Beside the tiller of a ride-on pallet truck, an upright lug holds the outer bearing of each swinging guard arm, with its lock and end stops; 400 are needed a year. From the arm's axis, with Y toward the forks and Z up, the truck's 8 mm top plate has its front edge at y = 52 and its upper face at -3, and a 40 mm high beam lies under that edge. The lug must take a 28 mm bush at the axis, a sliding 16 mm bolt at (29.1, -24.4), 10 mm stop pins at (18.5, 28.5) and (-5.3, -33.6), an M8 × 1 switch, screwed in and locked by one nut, at (14, -40), and from the front an M5 screw at height -62. A plastic housing begins at y = -21. In the worst case the bolt presses on its hole with 15 kN, up and toward the forks, and the axle on its bush with 19 kN, down and toward the rider.

All these seats lie in one plane, so a single flat plate can hold them at true distances from each other. I use 15 mm S355, which is thick enough to guide the bolt and bears its 15 kN on 16 × 15 mm with 63 MPa.

The lug rests on the top plate for 28 mm and runs down the plate's edge and the beam to -54, so the welds take both push and turning moment. In front it ends at y = -17.5, because the housing is close. That leaves only 3.5 mm of metal before the bush. The axle's force points mostly down, into the deep side of the plate, so I accept the thin edge until a load test. The front corner reaches down to -70 for the M5 thread, which is 12 mm deep.

The outline and holes are laser-cut and drilled. Bush and bolt seats are reamed in line with the inner lug after welding. The stop pins are press fits, in holes reamed to 9.98 mm. The switch's hole, drawn at 8 mm, is tapped M8 × 1.

The model, in CadQuery:

```python
"""Lock lug. The outer lug of each arm takes the lock bolt, the stops, the switch and a screw of the surround."""

from math import asin, cos, degrees, radians, sin
import cadquery as cq

DOWEL_PRESS = 0.02  # holes for dowels and bearing rings are this much under size
FRAME_T = 8
BULK_TOP = 767
TOP_Z = BULK_TOP + FRAME_T
CHEEK_T = 15
NOTCH_Y = -108
SURROUND_SCREW_Z = 716
GUARD_PIVOT = (-160, 778)
GUARD_LUG_R = 17.5
GUARD_BUSH_D = 28
GUARD_UP = 90
GUARD_OVER = 2
GUARD_STOP_D = 10
GUARD_STOP_R = 34
GUARD_SWITCH = (14, -40)
LEVER_W = 26
LEVER_ANGLE = 25
LOCK_D = 16
LOCK_R = 38
LOCK_ANGLE = -40
STOP_ANGLE = degrees(asin((LEVER_W + GUARD_STOP_D) / 2 / GUARD_STOP_R))


def polar(radius, angle):
    return radius * cos(radians(angle)), radius * sin(radians(angle))


def guard_stops():
    return [polar(GUARD_STOP_R, LEVER_ANGLE + STOP_ANGLE), polar(GUARD_STOP_R, LEVER_ANGLE - GUARD_UP - GUARD_OVER - STOP_ANGLE)]


# It sits on the top plate's front edge
edge, seat = NOTCH_Y - GUARD_PIVOT[0], TOP_Z - GUARD_PIVOT[1]
r, screw = GUARD_LUG_R, SURROUND_SCREW_Z - GUARD_PIVOT[1]

# corners (y, z, radius)
corners = [
    (-r, screw - 8, 3),
    (8, screw - 8, 10),
    (edge, -54, 3),
    (edge, seat, 0),
    (80, seat, 0),
    (80, 16, 3),
    (10, 46, 6),
    (3, r, 3),
    (-r, r, r - 0.5),
]

lug = cq.Workplane("YZ").polyline([(y, z) for y, z, _ in corners]).close().extrude(CHEEK_T / 2, both=True)
for y, z, radius in corners:
    if radius:
        lug = lug.edges(cq.selectors.NearestToPointSelector((0, y, z))).fillet(radius)

lug = (
    lug.pushPoints([(0, 0)]).circle(GUARD_BUSH_D / 2).cutThruAll()
    .pushPoints([polar(LOCK_R, LOCK_ANGLE)]).circle(LOCK_D / 2).cutThruAll()
    .pushPoints(guard_stops()).circle((GUARD_STOP_D - DOWEL_PRESS) / 2).cutThruAll()
    .pushPoints([GUARD_SWITCH]).circle(8 / 2).cutThruAll()
)

# screw hole of the surround, from the front
screw_hole = (
    cq.Workplane("XY", origin=(0, -r, screw))
    .polyline([(0, 18.3), (2.1, 17), (2.1, 12), (2.5, 12), (2.5, 0), (0, 0)])
    .close()
    .revolve(360, (0, 0, 0), (0, 1, 0))
)

result = lug.cut(screw_hole)
```
